- Joins a welding robot's forearm to its turning tool flange and holds the last gear stage. A 24 mm cable passes down the middle.
- Datum: the wrist centre; y along the bending axis, z up.
- Bending gear: output face at y 70, 56 mm across, twelve M4 threads on a 46 mm circle. The forearm begins at y 74.
- Tool bearing: 80 x 96 x 8 mm on the z axis, lower face at z −56.
- Ring gear: 91.2 mm across, z −45 to −37; its 50 mm neck takes a 50 x 62 x 5 seal.
- Pinion: 52 mm off in y, in a 24 mm eccentric bush (0.25 mm) with a 27.5 mm collar. A mitre pair meets above it at z 0.
- Peak torque: 34 N m in bending, 18 N m at the tool.
- Greased inside, spatter outside; 300 a year.

Two bores at right angles, with a gear room between them, suit a casting. At 300 a year a sand pattern is cheap enough and a die is not. I use A356 because this weight hangs at the end of the arm, and mill it from four sides; the grease hole is drilled from a fifth, level and 30° off the x axis.

A ring 116 mm across surrounds the tool bearing, with 10 mm of wall round the 96 mm seat. A cheek rises beside it to the bending gear and ends at y 72, 2 mm clear of the forearm; a 2 mm recess there centres the gear's output.

The pinion's well runs down the cheek in steps of 28.5, 24 and 18 mm, so bush, shaft and mitre gear all go in from above. It takes the place of some screws, so I use six of the gear's twelve threads, three on each side. Each carries 34/(6 × 0.023) = 246 N at peak.

The part in CadQuery (millimetres):

```python
"""Wrist housing."""

import math
import cadquery as cq

UP, DOWN = cq.Vector(0, 0, 1), cq.Vector(0, 0, -1)
FAR, NEAR = cq.Vector(0, 1, 0), cq.Vector(0, -1, 0)
BACK = cq.Vector(1, 0, 0)
STOCK = 3
LEAD = 0.6  # lead-in chamfer
RING_GROOVE, RING_DEPTH = 5.4, 1.5  # recess for a 2 mm O-ring: over its pilot, and deep
PITCH = {3: 0.5, 4: 0.7, 5: 0.8, 6: 1, 8: 1.25, 10: 1.5, 12: 1.75, 25: 1.5}
CLEAR = {3: 3.4, 4: 4.5, 5: 5.5, 6: 6.6, 8: 9, 10: 11}
DRILL_POINT = 0.182  # height of a 140 degree point, per diameter


def polar(r, angle):
    return cq.Vector(r * math.cos(math.radians(angle)), r * math.sin(math.radians(angle)), 0)


def evenly(count, first=0):
    return [first + 360 * k / count for k in range(count)]


def wrap(plane, circles):
    """A band drawn anticlockwise round circles (x, y, r)."""
    normals = []
    for (ax, ay, ra), (bx, by, rb) in zip(circles, circles[1:] + circles[:1]):
        reach = math.hypot(bx - ax, by - ay)
        normals.append(math.degrees(math.atan2(by - ay, bx - ax) - math.acos((ra - rb) / reach)))
    band = plane
    for k, (x, y, r) in enumerate(circles):
        sweep = (normals[k] - normals[k - 1]) % 360
        start, middle, end = [cq.Vector(x, y, 0) + polar(r, normals[k - 1] + sweep * f) for f in (0, 0.5, 1)]
        band = band.lineTo(start.x, start.y) if k else band.moveTo(start.x, start.y)
        band = band.threePointArc(middle.toTuple()[:2], end.toTuple()[:2])
    return band.close()


def turned(profile, way, points):
    """Round cutters of a profile (r, z) at points, whose z runs along way."""
    cutter = cq.Workplane("XZ").polyline(profile).close().revolve(360, (0, 0, 0), (0, 1, 0)).val()
    return cq.Compound.makeCompound([cutter.moved(cq.Plane(p, BACK - way * way.x, way).location) for p in points])


def seat(way, points, d, depth, lead=0, over=0):
    """Round machined recesses whose mouths at points open along way; over: what is cleared above the mouth."""
    r = d / 2
    mouth = [(r, -lead), (r + lead, 0)] if lead else []
    return turned([(0, -depth), (r, -depth), *mouth, (r + lead, over + 0.01), (0, over + 0.01)], way, points)


def holes(way, points, d, depth):
    """Drilled holes whose mouths open along way."""
    r = d / 2
    return turned([(0, -depth - DRILL_POINT * d), (r, -depth), (r, 0.5), (0, 0.5)], way, points)


def sized_holes(way, points, d, depth, drill, drilled):
    r, core = d / 2, drill / 2
    profile = [(0, -drilled - DRILL_POINT * drill), (core, -drilled), (core, -depth), (r, -depth), (r, 0.5), (0, 0.5)]
    return turned(profile, way, points)


def taps(way, points, size, depth):
    """Tapped holes of size M, plain at the major diameter, with the tap drill's hole beyond the thread."""
    pitch = PITCH[size]
    drill = math.ceil((size - pitch) * 10 - 1e-6) / 10
    return sized_holes(way, points, size, depth, drill, depth + 2 * pitch)


def reamed(way, points, d, depth):
    """Holes reamed to H7, with the drill's hole beyond."""
    return sized_holes(way, points, d, depth, d - 0.2, depth + 1)


J5_OUTPUT_D, J5_OUTPUT_BOLTS = 56, 46  # strain wave 17
WRIST_GAUGE = 4
LIP_SEAL = (50, 62, 5)
J5_GAUGE_R = 37
RING_R, RING_TOP, RING_LOW = 58, -17, -56
CHEEK_R, CHEEK_NEAR, CHEEK_FAR, CHEEK_TOP = 47, 33, 72, 42
J6_MODULE, J6_PINION_TEETH, J6_RING_TEETH = 0.8, 18, 112
J6_CENTRES = J6_MODULE * (J6_PINION_TEETH + J6_RING_TEETH) / 2
MITRE_BACK = 21
J6_BEARING = (80, 96, 8)  # crossed roller RA8008
RETAINER_BOLTS = 105
COLLAR_R = 38
COLLAR_FLAT = 31.5
COLLAR_SCREWS = [(-34.5, 0), (34.5, 0)]
ECCENTRIC, BUSH_SEAT, ECCENTRIC_COLLAR = 0.25, 24, 3  # turning the pinion's bush sets its centres
CROSS_RING = 34  # O-ring between the J5 gear and the wrist
PILOT_DEPTH = 2
J6_GAUGE_AT = cq.Vector(0, -52, 0)
WELL_AT = cq.Vector(ECCENTRIC, J6_CENTRES, CHEEK_TOP)
WRIST_SOLE = cq.Workplane(origin=(-62, -62, RING_LOW - STOCK - 1)).box(124, 142, STOCK + 1, centered=False)
WRIST_BEARING_SEAT = seat(DOWN, [UP * RING_LOW], J6_BEARING[1], J6_BEARING[2], LEAD)
WRIST_GEAR_ROOM = seat(DOWN, [UP * RING_LOW], 93, 20)
WRIST_RETAINER_TAPS = taps(DOWN, [polar(RETAINER_BOLTS / 2, a) + UP * RING_LOW for a in evenly(6)], 3, 9)
WRIST_TOP_FACE = cq.Workplane(origin=(-30, CHEEK_NEAR - 6, CHEEK_TOP)).box(60, 86 - CHEEK_NEAR, 6, centered=False)
WRIST_COLLAR_FACE = wrap(
    cq.Workplane("XY", origin=(0, 0, RING_TOP)),
    [(18, COLLAR_FLAT - 10, 11), (-18, COLLAR_FLAT - 10, 11), (0, 0, COLLAR_R + 1)],
).extrude(6)
WRIST_COLLAR_TAPS = taps(UP, [cq.Vector(x, y, RING_TOP) for x, y in COLLAR_SCREWS], 3, 7)
LIP_SEAL_SEAT = seat(UP, [UP * RING_TOP], LIP_SEAL[1], 12, LEAD)
WRIST_BORE = seat(UP, [UP * RING_TOP], 54, 20)
WRIST_WELL = seat(UP, [WELL_AT], 28.5, CHEEK_TOP + MITRE_BACK + ECCENTRIC_COLLAR)
WRIST_SHAFT_SEAT = seat(UP, [WELL_AT], BUSH_SEAT, CHEEK_TOP + 37)
WRIST_PINION_ROOM = seat(UP, [WELL_AT], 18, CHEEK_TOP + 46)
WRIST_CAP_TAPS = taps(UP, [cq.Vector(x, y, CHEEK_TOP) for x in (-16, 16) for y in (41, 63)], 3, 8)
WRIST_LOCK_TAP = taps(FAR, [cq.Vector(ECCENTRIC, CHEEK_FAR, -32)], 4, 10)
WRIST_GREASE_TAP = taps(polar(1, -30), [polar(RING_R, -30) + DOWN * 41], 8, 15)
WRIST_J5_GAUGE_HOLE = reamed(FAR, [cq.Vector(J5_GAUGE_R, CHEEK_FAR, 0)], WRIST_GAUGE, CHEEK_FAR - CHEEK_NEAR + 1)
WRIST_J6_GAUGE_HOLE = reamed(DOWN, [J6_GAUGE_AT + UP * RING_LOW], WRIST_GAUGE, 6)
WRIST_FAR_FACE = cq.Workplane(origin=(-55, CHEEK_FAR, -62)).box(110, STOCK + 2, 114, centered=False)
WRIST_PILOT = seat(FAR, [FAR * CHEEK_FAR], J5_OUTPUT_D, PILOT_DEPTH, LEAD)
WRIST_RING = seat(FAR, [FAR * (CHEEK_FAR - PILOT_DEPTH)], CROSS_RING + RING_GROOVE, RING_DEPTH)
WRIST_MITRE_WAY = seat(FAR, [FAR * CHEEK_FAR], 28, 18)
WRIST_BOLTS = [
    cq.Vector(p.x, CHEEK_FAR - PILOT_DEPTH, p.y)
    for p in (polar(J5_OUTPUT_BOLTS / 2, a) for a in (-30, 0, 30, 150, 180, 210))
]  # six of the gear's twelve
WRIST_BOLT_HOLES = holes(FAR, WRIST_BOLTS, CLEAR[4], 34)
WRIST_BOLT_SEATS = seat(NEAR, [p + NEAR * 37 for p in WRIST_BOLTS], 8, 8, over=1)


def wrist_skin():
    """The wrist's outside: the ring round J6, and the cheek on J5 with the pinion's room under it."""
    low = RING_LOW - STOCK
    drafted = (
        cq.Workplane("YZ", origin=(-60, 0, 0))
        .polyline([(CHEEK_NEAR - 0.6, low), (CHEEK_FAR + STOCK + 1, low), (CHEEK_FAR + STOCK - 1, 50), (CHEEK_NEAR + 1.4, 50)])
        .close()
        .extrude(120)
    )
    cheek = (
        wrap(
            cq.Workplane("XZ", origin=(0, CHEEK_NEAR - 2, 0)),
            [(0, 0, CHEEK_R), (-CHEEK_R + 6, -80, 8.5), (CHEEK_R - 6, -80, 8.5)],
        )
        .extrude(-50)
        .intersect(drafted)
        .faces("<Y")
        .edges("not <Z")
        .fillet(7)
    )
    ring = (
        cq.Workplane("XZ")
        .polyline([(22, low), (RING_R + 0.5, low), (RING_R - 0.5, RING_TOP), (24, RING_TOP)])
        .close()
        .revolve(360, (0, 0, 0), (0, 1, 0))
        .faces(">Z")
        .edges(cq.selectors.RadiusNthSelector(-1))
        .fillet(9)
    )
    # the inside corner where the cheek stands on the ring
    corner = cq.selectors.BoxSelector((-60, CHEEK_NEAR - 3, low + 1), (60, CHEEK_NEAR + 5, RING_TOP + 1))
    return ring.union(cheek).edges(corner).fillet(5)


part = wrist_skin()
for cutter in (
    WRIST_SOLE, WRIST_BEARING_SEAT, WRIST_GEAR_ROOM, WRIST_TOP_FACE, WRIST_COLLAR_FACE, LIP_SEAL_SEAT, WRIST_BORE,
    WRIST_WELL, WRIST_SHAFT_SEAT, WRIST_PINION_ROOM, WRIST_FAR_FACE, WRIST_PILOT, WRIST_RING, WRIST_MITRE_WAY, WRIST_BOLT_SEATS,
    WRIST_RETAINER_TAPS, WRIST_COLLAR_TAPS, WRIST_CAP_TAPS, WRIST_BOLT_HOLES, WRIST_LOCK_TAP, WRIST_GREASE_TAP,
    WRIST_J5_GAUGE_HOLE, WRIST_J6_GAUGE_HOLE,
):
    part = part.cut(cutter, clean=False)

result = part
```
